Design the shelf that carries an aircraft's power board and autopilot board, stacked on four M3 studs.

It spans two bulkheads, each 3 mm thick, whose facing sides are 109 mm apart. Take the rear side of the front one as x 0, and y from the centre line to the right. Both bulkheads have slots of 20.2 × 3.2 mm centred at y ±19. The narrower one is 74 mm wide, but the aircraft's foam shell grips its edges and leaves just over 66 mm between the shell's walls there. The shelf must stay inside that.

The studs stand at x 24 and x 84, y ±18. The boards measure 68 × 44 mm and weigh under 100 g together. Pull-ups reach 4 g.

Below lies the tail boom. A hex key must reach its clamp screws from above at (11, 15) and (98, -15), and a lock screw that leans 15° and crosses the shelf at (11, -14). Quantity is 3,000 a year.

At 4 g the boards weigh less than 4 N, so stiffness for handling matters more than strength. A 3 mm plywood plate cut by laser matches the slots and needs no brackets.

The plate fills the 109 mm between the bulkheads and is 66 mm wide, which just clears the shell's walls. Tabs 20 mm wide at y ±19 stick out by 3 mm at both ends, flush with the far sides of the bulkheads. Glued in, they also tie the two bulkheads together as a box.

Four 3.4 mm holes take the studs. Three 9 mm holes let the key through to the boom's screws. The third sits at y -14, because its screw leans by 15° and the key crosses the plate at a slant.

A 46 × 46 mm window with 8 mm corners is cut out under the boards to save mass. It leaves 5.6 mm of wood beside the stud holes.

The part in OpenSCAD (millimetres):

```openscad
// Autopilot tray. x counts from the aircraft's nose: the rear side of the front bulkhead, the brief's x 0, lies at x 331. The tray's underside is z 0.

$fn = 96;

BOOM_Z = 16;
PLY = 3;
M3_CLEAR = 3.4;
FORMER_X = [328, 440];
FORMER_TAB = [19, 20];
TRAY_Z = 67;
TRAY_HALF = 33;
CLAMP_SCREW = [11, 15];
LOCK_LEAN = 15;
BOARD_X = 385;
BOARD_HOLES = [60, 36];
BOARD_WINDOW = 46;
WINDOW_R = 8;
KEY_R = 4.5;
eps = 0.01;

front = FORMER_X[0] + PLY;
rear = FORMER_X[1];

BOARD_SPOTS = [for (i = [-1, 1], j = [-1, 1]) [i * BOARD_HOLES[0] / 2, j * BOARD_HOLES[1] / 2]];
CLAMP_SPOTS = [
    [front + CLAMP_SCREW[0], CLAMP_SCREW[1]],
    [rear - CLAMP_SCREW[0], -CLAMP_SCREW[1]]
];

module outline() {
    translate([(front + rear) / 2, 0]) {
        square([rear - front, 2 * TRAY_HALF], center = true);
        for (side = [-1, 1])
            translate([0, side * FORMER_TAB[0]])
                square([rear - front + 2 * PLY, FORMER_TAB[1]], center = true);
    }
}

module openings() {
    for (p = BOARD_SPOTS)
        translate([BOARD_X + p[0], p[1]])
            circle(d = M3_CLEAR);

    // the key reaches the boom's screws through these
    for (p = concat(CLAMP_SPOTS, [[CLAMP_SPOTS[0][0], (BOOM_Z - TRAY_Z - PLY / 2) * tan(LOCK_LEAN)]]))
        translate(p)
            circle(r = KEY_R);

    translate([BOARD_X, 0])
        offset(r = WINDOW_R)
            square(BOARD_WINDOW - 2 * WINDOW_R, center = true);
}

module tray() {
    difference() {
        linear_extrude(height = PLY)
            outline();
        translate([0, 0, -eps])
            linear_extrude(height = PLY + 2 * eps)
                openings();
    }
}

tray();
```
